- Datum: the axis of a countershaft between two toothed belts in a robot's forearm, with x toward the arm's tip.
- The part holds the shaft's bearing housing and lets it move to tension the upper belt, which runs 9° from x. At least ±1.5 mm is needed.
- Housing: 36 mm spigot, which passes down through the part; 50 mm shoulder, which rests on it; three M3 threads from below on a 43 mm circle, the first at 90°.
- Frame: three posts with level tops and M4 threads, at (40.7, 9.7), (31.7, −26.3) and (−31.3, −26.3).
- The upper belt pulls about 280 N, some 31 mm above the part.
- Set by hand with a hex key; dry, under a cover.

Tensioning means sliding the whole housing along one belt, so I make a flat plate with three parallel slots. They are 4.5 mm wide for M4 screws, turned 9° to follow the belt, and give ±2 mm. Laser cutting makes slots, bore and outline in one go.

Three M4 screws at about 3 kN each, with a friction of 0.15, hold 1.35 kN against the belt's 280 N, so no tensioning screw has to stay in. The plate is S235, 4 mm thick: steel stands up to washers being tightened on slot edges again and again.

The housing's spigot drops into a 36.3 mm bore and is held by three M3 screws from below. That play doesn't matter, since the slots set the belt's tension afterwards.

The outline wraps the posts and the bore with a 7.5 mm margin from the post centres, and the plate is zinc plated.

The part in build123d (millimetres):

```python
"""Counter plate."""

import math
from build123d import *

FORE_LENGTH = 275
CLEAR = {3: 3.4, 4: 4.5, 5: 5.5, 6: 6.6, 8: 9, 10: 11}  # ISO 273
PLATE = 4
PANEL_PLAY = 0.3
BELT_PITCH = 3
ROLL_BELT_2 = dict(small=20, large=64, length=432, width=15, angle=189)
ADJUST = 4  # travel in the tensioning slots
COUNTER_POSTS = [(166, -14), (157, -50), (94, -50)]
PLATE_MARGIN = 7.5
COUNTER_PLATE_CORNERS = [(5, 20), (-18, 14)]
COUNTER_SPIGOT = 36
COUNTER_CIRCLE = 43


def polar(radius, angle, centre=(0, 0)):
    return centre[0] + radius * math.cos(math.radians(angle)), centre[1] + radius * math.sin(math.radians(angle))


def bolt_circle(diameter, count, start=0, centre=(0, 0)):
    return [polar(diameter / 2, start + 360 * k / count, centre) for k in range(count)]


def pitch_radius(teeth):
    return teeth * BELT_PITCH / math.tau


def centres(belt):
    """The distance of the two shafts at which the belt is taut."""
    small, large = pitch_radius(belt["small"]), pitch_radius(belt["large"])
    gap = belt["length"] / 2
    for _ in range(30):
        lean = math.asin((large - small) / gap)
        gap = (belt["length"] - math.pi * (small + large) - 2 * lean * (large - small)) / (2 * math.cos(lean))
    return gap


QUILL_AT = (FORE_LENGTH, 0)
COUNTER_AT = polar(centres(ROLL_BELT_2), ROLL_BELT_2["angle"], QUILL_AT)
COUNTER_HOLES = bolt_circle(COUNTER_CIRCLE, 3, 90)


def from_(centre, points):
    return [(x - centre[0], y - centre[1]) for x, y in points]


def slotted_plate(outline, posts, angle, bore):
    """A plate that slides along its belt, to tension it."""
    with BuildPart() as plate:
        with BuildSketch():
            Polygon(*outline, align=None)
            offset(amount=PLATE_MARGIN)
            with Locations(posts):
                SlotCenterToCenter(ADJUST, CLEAR[4], rotation=angle, mode=Mode.SUBTRACT)
        extrude(amount=PLATE)
        Hole(bore / 2)
    return plate.part


front, side, rear = from_(COUNTER_AT, COUNTER_POSTS)
with BuildPart() as plate:
    add(slotted_plate([side, front, *COUNTER_PLATE_CORNERS, rear], [front, side, rear], ROLL_BELT_2["angle"], COUNTER_SPIGOT + PANEL_PLAY))
    with Locations(COUNTER_HOLES):
        Hole(CLEAR[3] / 2)

result = plate.part
```
